- Holds the outer rings of two 6801 bearings (12 x 21 x 5) apart in the housing of a small turning gripper.
- Both bearings slide in one bore of 21.01 mm. The facing sides of their rings are 17 mm apart.
- Inside, a sleeve of 14.8 mm diameter, also 17 long, turns with the shaft between the inner rings. The part must not touch it or the inner rings.
- Worst axial load: 120 N, when the gripper is driven down onto something.
- The bearings must not be preloaded through their balls.
- Dry, indoors, 360 degrees a second at most. 60 a year.

The length is what matters: 17 mm, the same as the turning sleeve. If it differed, tightening the stack would push the balls sideways in their tracks.

The rest is a plain ring, turned, bored and parted a little long from 6061 bar. Parting alone leaves a burr and a length that can be 0.05 mm out, so the parted end is faced in a second clamping until the ring is within 0.01 mm of the length of its turning sleeve, and the edges are deburred. Its outside is 20.8 mm, 0.2 under the bore, so it drops in and leaves centring to the bearings. Its bore is 18 mm, which keeps it on the outer rings and about 1.5 mm clear of the turning sleeve, even when it lies against one side of the housing.

That leaves a wall of 1.4 mm with an end face of 85 mm². The 120 N gives 1.4 MPa, so aluminium is ample and steel would only add weight to the moving head.

The model, in CadQuery:

```python
"""Bearing spacer."""

import cadquery as cq

HOUSING_Z = (492, 521)
HOUSING_LIP = 2
BEARING = (12, 21, 5)
BEARINGS_Z = (HOUSING_Z[0] + HOUSING_LIP, HOUSING_Z[1] - BEARING[2])
BEARING_SPACER = (20.8, 18, BEARINGS_Z[1] - BEARINGS_Z[0] - BEARING[2])


def make_sleeve(d, bore, height):
    return cq.Workplane("XY").circle(d / 2).circle(bore / 2).extrude(height)


result = make_sleeve(*BEARING_SPACER)
```
